- Joins the two brush motors of a floor scrubber into one head that is pressed down and lifted as a unit.
- Datum: the midpoint between the motor shafts, on the motors' mounting face.
- Motors stand on top, 128 mm left and right, with 116 mm round faces. Each has four M10 threads in a 64 mm square and a 19.05 mm shaft pointing down.
- An upright steel plate with a foot 60 mm wide is welded on at the datum and pushes down with up to 330 N. The floor pushes back under the two motors.
- A 20 mm square steel post is welded on 48 mm ahead of the datum.
- Two water fittings, 70 mm ahead and 100 mm left and right, seal in 22 mm holes.
- The pads, 254 mm across, must stay flat on the floor.
- Splashed with detergent. One a machine, 2,000 a year.

Flatness decides the shape. With 330 N in the middle and support 256 mm apart, a plain 3.04 mm sheet of this width would slope by about 0.9 degrees at each motor, or 4 mm across a pad. I fold the front and rear edges up by 22 mm. That makes the section over fifty times stiffer, and the slope no longer matters. The stress is 330 / 2 x 128 / 1,070 = 20 MPa.

So it is one piece of mild steel, laser-cut with all its holes and folded twice. It is 376 mm wide, just beyond the motors' outer edges. The front fold stands further out than the rear one, to clear the water fittings' seals.

The motor bolts get 11 mm holes and the shafts 40 mm holes. Mild steel lets both posts be welded straight on. The welded group is then powder-coated against detergent.

The part in FreeCAD (millimetres):

```python
"""Deck."""

import FreeCAD as App
import Part
from FreeCAD import Vector

PLATE = 3.04
SIDES = (-1, 1)
DISC_Y = 128
DECK_X = (-92, 75)
DECK_Y = 188
MOTOR_HOLES = 64
NOZZLE = (-70, 100)
FLANGE_TOP = 22


def trough(x0, x1, z0, radius):
    """Block up to the flange tops, with its two long bottom edges rounded."""
    block = Part.makeBox(x1 - x0, 2 * DECK_Y, FLANGE_TOP - z0, Vector(x0, -DECK_Y, z0))
    edges = [e for e in block.Edges if e.BoundBox.ZMax < z0 + 0.01 and e.BoundBox.XLength < 0.01]
    return block.makeFillet(radius, edges)


DISCS = [(0, s * DISC_Y) for s in SIDES]
NOZZLES = [(NOZZLE[0], s * NOZZLE[1]) for s in SIDES]
MOTOR_BOLTS = [(x + a * MOTOR_HOLES / 2, y + b * MOTOR_HOLES / 2) for x, y in DISCS for a in SIDES for b in SIDES]


def make_deck():
    outer = trough(DECK_X[0] - PLATE / 2, DECK_X[1] + PLATE / 2, -PLATE, 2 * PLATE)
    inner = trough(DECK_X[0] + PLATE / 2, DECK_X[1] - PLATE / 2, 0, PLATE)
    deck = outer.cut(inner)
    for d, places in ((40, DISCS), (11, MOTOR_BOLTS), (22, NOZZLES)):
        for x, y in places:
            deck = deck.cut(Part.makeCylinder(d / 2, 3 * PLATE, Vector(x, y, -2 * PLATE)))
    return deck


result = make_deck()
Part.show(result)
```
